A motor shaft has to drive a gear hub whose bore is too big for it. This part fills the gap and gives the motor's grease seal something to run on. Measure from the front bearing's inner ring, z = 0, on which it stands.

- Shaft nose: 7.98 mm, ending at z = 21.5.
- Inner ring: 15.1 mm across.
- Hub: 11 H7 bore, 15.5 long, starting at z = 6.5. An end screw and washer press it toward the bearing with about 1.3 kN.
- Lip seal for a 14 mm shaft, from z = 1.5 to 5.5, in grease, at 600 rpm.
- A key 3 mm wide and 10 long passes from shaft to hub, its middle at z = 14.5.
- 2 N m, reversing, and 90 N of thrust either way. No rocking is allowed.

Yearly need: 1,000.

The seal lip would wear a groove in soft steel, so the part is C45, turned, with its 14 mm collar induction hardened and plunge ground. That collar is 6.5 mm high: it covers the seal's whole width, and its upper face is the hub's seat.

Above it the outside is 10.98 mm and the bore 8 mm, a wall of 1.5 mm. Both fits have about 0.02 mm of play for retaining compound, which stops rocking when the torque reverses.

A window 3 mm wide and 10 long is milled through one side only, so the key passes straight from shaft to hub and the rest of the wall stays whole.

The sleeve ends at z = 21.5, 0.5 mm below the hub's top. The end washer therefore presses on the hub, and the force runs through the collar into the bearing ring.

The part in FreeCAD (millimetres):

```python
"""Sleeve. Stands on the front bearing's inner ring; the seal runs on its collar, and the hub sits above."""

import FreeCAD as App
import Part
from FreeCAD import Vector

EDGE = 0.3  # broken edge
LEAD = 0.5  # lead-in chamfer
SLIP = 0.02  # off the diameter of a shaft in a hub
REAR_PILOT_H = 3
CAM_SETBACK = 0.5  # inside the cup's rim
HUB_L = 15.5
HUB_NECK = 5.5  # toward the motor
HUB_BORE = 11  # H7
SLEEVE_COLLAR_D = 14  # hardened and ground, the track of the shaft seal
KEY_W = 3
KEY_L = 10
KEY_FROM_END = 7  # to its middle
RETAINER_GAP = 0.5  # to the shaft's end
ADAPTER_H = 14
FRONT_BELL_H = 12
STACK_H = 52
REAR_BELL_H = 12
BEARING_W = 8
FRONT_BEARING_AT = 3.5  # from the stator; both outer rings slide in H6 seats
SHAFT_D = 8
COVER_H = 19
STATOR_Z = COVER_H + REAR_BELL_H
MOTOR_FACE_Z = STATOR_Z + STACK_H + FRONT_BELL_H
HOUSING_Z = MOTOR_FACE_Z + ADAPTER_H
CUP_Z = HOUSING_Z - REAR_PILOT_H
CAM_Z = CUP_Z + CAM_SETBACK
HUB_Z = CAM_Z - HUB_NECK
RETAINER_Z = HUB_Z + HUB_L
FRONT_BEARING_Z = STATOR_Z + STACK_H + FRONT_BEARING_AT
SLEEVE_Z = FRONT_BEARING_Z + BEARING_W


def half_section(*corners):
    """Half section of a round piece. A corner is (diameter, height), with its chamfer as a third size."""
    points = [Vector(c[0] / 2, 0, c[1]) for c in corners]
    outline = []
    for i, c in enumerate(corners):
        p = points[i]
        if len(c) == 3:
            for q in (points[i - 1], points[(i + 1) % len(points)]):
                outline.append(p + (q - p).normalize() * c[2])
        else:
            outline.append(p)
    return Part.Face(Part.makePolygon(outline + outline[:1]))


SLEEVE_L = RETAINER_Z - RETAINER_GAP - SLEEVE_Z
SLEEVE_COLLAR_H = HUB_Z - SLEEVE_Z

outside = HUB_BORE - SLIP
sleeve = half_section(
    (SHAFT_D, 0, EDGE), (SLEEVE_COLLAR_D, 0, EDGE), (SLEEVE_COLLAR_D, SLEEVE_COLLAR_H, LEAD), (outside, SLEEVE_COLLAR_H), (outside, SLEEVE_L, LEAD), (SHAFT_D, SLEEVE_L)
).revolve(Vector(0, 0, 0), Vector(0, 0, 1), 360)

key_z = SLEEVE_L - KEY_FROM_END
r = KEY_W / 2
low = key_z - KEY_L / 2 + r
high = key_z + KEY_L / 2 - r
slot = Part.Wire([
    Part.LineSegment(Vector(0, r, low), Vector(0, r, high)).toShape(),
    Part.Arc(Vector(0, r, high), Vector(0, 0, high + r), Vector(0, -r, high)).toShape(),
    Part.LineSegment(Vector(0, -r, high), Vector(0, -r, low)).toShape(),
    Part.Arc(Vector(0, -r, low), Vector(0, 0, low - r), Vector(0, r, low)).toShape(),
])
sleeve = sleeve.cut(Part.Face(slot).extrude(Vector(HUB_BORE / 2, 0, 0)))

result = sleeve
Part.show(result)
```
